A small pawl on a shifter's lever has to be kept against its ratchet with at least 0.3 N at the nose, 8.8 mm from its pivot. The spring goes round the pivot pin's 5.4 mm collar, in the 2.9 mm gap between the lever's arm and the pawl. One end holds in a 2.5 mm hole in the arm, 2 mm thick, with the wire 5.2 mm from the pivot at 185°. The other presses on the edge of the pawl, 2 mm thick, 5.5 mm from the pivot at 217.5°, both seen from the pawl's side. In use the pawl lifts by up to 17°, which winds the spring further. It works in grease with some damp, and 300,000 are made a year.

The force is tiny and the gap low, so a torsion spring of thin wire will do: 0.4 mm stainless spring steel 301.

It has 2.8 turns at a mean radius of 3.1 mm. That leaves 0.2 mm round the collar, and the coil is about 1.8 mm high in the 2.9 mm gap. Its rate is about 4.4 N mm per radian.

Wound up 45° at fitting, it gives 3.5 N mm, or 3.5 / 8.8 = 0.4 N at the nose. With the pawl lifted 17° the torque is 4.8 N mm and the wire sees 32 × 4.8 / (π × 0.4³) = 760 MPa, which this wire stands for many cycles. The coil tightens by only 0.05 mm and does not grip the collar.

Both legs run out tangentially and end in hooks. One turns down 1.6 mm deep into the arm's hole, the other up along the pawl's edge.

The model shows the spring as fitted, already wound up by 45°. Made to that shape, it would not press on the pawl at all. It has to be made with 45° less in the coil: 2.66 turns at a mean radius of 3.25 mm when free.

The model, in CadQuery:

```python
"""Drive pawl spring, as fitted and wound up. The pivot is the z axis; z = 0 lies 0.8 mm above the arm."""

from math import acos, degrees
import cadquery as cq

DRIVE_SPRING = dict(wire=0.4, r=3.1, pitch=0.5, turns=2, hand=1, foot=(5.2, 185, -2.4), top=(5.5, 217.5, 2.6), preload=45)
HOOK_BEND = 1.6


def leg_way(coil, at):
    """The wire's heading at that end of the coil, square to the coil's axis."""
    way = coil.tangentAt(at)
    return cq.Vector(way.x, way.y, 0).normalized()


def spring_path(wire, r, pitch, turns, hand, foot, top, **_):
    """Centre line of a torsion spring, from its foot: hook, leg, coil from z = 0, leg, hook."""
    start, end = foot[1] + hand * degrees(acos(r / foot[0])), top[1] - hand * degrees(acos(r / top[0]))
    height = pitch * (turns + (end - start) * hand % 360 / 360)
    helix = cq.Wire.makeHelix(pitch, height, r, lefthand=hand < 0)
    coil = helix.rotate(cq.Vector(0, 0, 0), cq.Vector(0, 0, 1), start).Edges()[0]

    bend = HOOK_BEND * wire
    up = cq.Vector(0, 0, 1)

    # foot: up the hook, round the knee and along the leg to the coil
    way = leg_way(coil, 0)
    knee = coil.startPoint() - way * (foot[0] ** 2 - r**2) ** 0.5
    foot_edges = [
        cq.Edge.makeLine(knee + up * foot[2], knee - up * bend),
        cq.Edge.makeTangentArc(knee - up * bend, up, knee + way * bend),
        cq.Edge.makeLine(knee + way * bend, coil.startPoint()),
    ]

    # top: along the leg from the coil, round the knee and up the hook
    way = leg_way(coil, 1)
    knee = coil.endPoint() + way * (top[0] ** 2 - r**2) ** 0.5
    top_edges = [
        cq.Edge.makeLine(coil.endPoint(), knee - way * bend),
        cq.Edge.makeTangentArc(knee - way * bend, way, knee + up * bend),
        cq.Edge.makeLine(knee + up * bend, knee + up * top[2]),
    ]
    return cq.Wire.assembleEdges(foot_edges + [coil] + top_edges), foot_edges[0].startPoint()


path, toe = spring_path(**DRIVE_SPRING)
d = DRIVE_SPRING["wire"]

spring = cq.Workplane("XY", origin=toe.toTuple()).circle(d / 2).sweep(path, transition="transformed")

result = spring
```
